A benchtop vacuum oven needs a light outer skin for its roof and both sides, 1,200 a year, from a sheet-metal and welding shop. With x from the left side, y from the front face and z from the bench, it is 720 mm wide outside and reaches from z 23 to z 535. It joins a folded front frame that ends at y 45 and has folds of 3 mm outside radius, and a rear panel flush at y 500 whose flanges lie inside the skin; strips back the upright side joints from y 45 to 65, and a partition holds up the roof at x 162. The left side takes a flush service hatch of 324 x 368 mm, centred on y 290, z 232, and an M10 bush at y 175, z 452 that is lined up with a valve at assembly; the surface is wiped with alcohol.

The skin closes three sides and carries little, so I make it of 1 mm DC01, laser cut, folded, and powder coated once the cabinet is welded. The sheet measures about 0.67 m² without the hatch opening, or 5.3 kg; at 1.5 mm it would weigh 2.6 kg more. The partition leaves the roof a free width of 557 mm.

Roof and sides are one sheet with two bends, which leaves no seam along the upper edges. The bends have an outside radius of 3 mm, so they match the frame's folds. The roof butts on the frame, while each side starts 1 mm behind it and leaves an upright joint over the strips.

The hatch opening is 326.4 x 370.4 mm, a gap of 1.2 mm all round. The bush hole is 11.5 mm, so an M10 bush can shift 0.75 mm each way to meet the valve's axis before its nut is tightened.

The part in OpenSCAD (millimetres):

```openscad
// Shell.

$fn = 96;

WIDTH = 720;
DEPTH = 500;
HEIGHT = 535;
FOOT_H = 23;
SHELL_T = 1;
FRAME_T = 1.5;
FRAME_DEPTH = 45;
SEAM_GAP = 1;
COVER_GAP = 1.2;
HATCH_Y = 290;
HATCH_Z = 232;
HATCH_W = 324;
HATCH_H = 368;
KNOB_Y = 175;
KNOB_Z = 452;
BEND_R = 2 * FRAME_T - SHELL_T;  // inside radius of the bends
eps = 0.01;

// A box between two values on each axis.
module block(xs, ys, zs) {
    translate([xs[0], ys[0], zs[0]])
        cube([xs[1] - xs[0], ys[1] - ys[0], zs[1] - zs[0]]);
}

// Front outline with rounded top corners, set in from the sides and the top.
module outline(inset, r, bottom) {
    hull() {
        translate([inset, bottom])
            square([WIDTH - 2 * inset, 1]);
        for (x = [inset + r, WIDTH - inset - r])
            translate([x, HEIGHT - inset - r])
                circle(r);
    }
}

// Section of bent sheet: two sides and the top.
module bent() {
    difference() {
        outline(0, BEND_R + SHELL_T, FOOT_H);
        outline(SHELL_T, BEND_R, FOOT_H - eps);
    }
}

module rounded_rectangle(w, h, r) {
    offset(r = r)
        square([w - 2 * r, h - 2 * r], center = true);
}

module shell() {
    difference() {
        translate([0, DEPTH, 0])
            rotate([90, 0, 0])
                linear_extrude(DEPTH - FRAME_DEPTH)
                    bent();

        // the open seam down each side
        block([-eps, WIDTH + eps],
              [FRAME_DEPTH - eps, FRAME_DEPTH + SEAM_GAP],
              [FOOT_H - eps, HEIGHT - 5]);

        translate([-eps, 0, 0])
            rotate([90, 0, 90])
                linear_extrude(SHELL_T + 2 * eps) {
                    translate([HATCH_Y, HATCH_Z])
                        rounded_rectangle(HATCH_W + 2 * COVER_GAP, HATCH_H + 2 * COVER_GAP, 2);
                    translate([KNOB_Y, KNOB_Z])
                        circle(d = 11.5);  // the bush is set in line with the valve before its nut is tightened
                }
    }
}

shell();
```
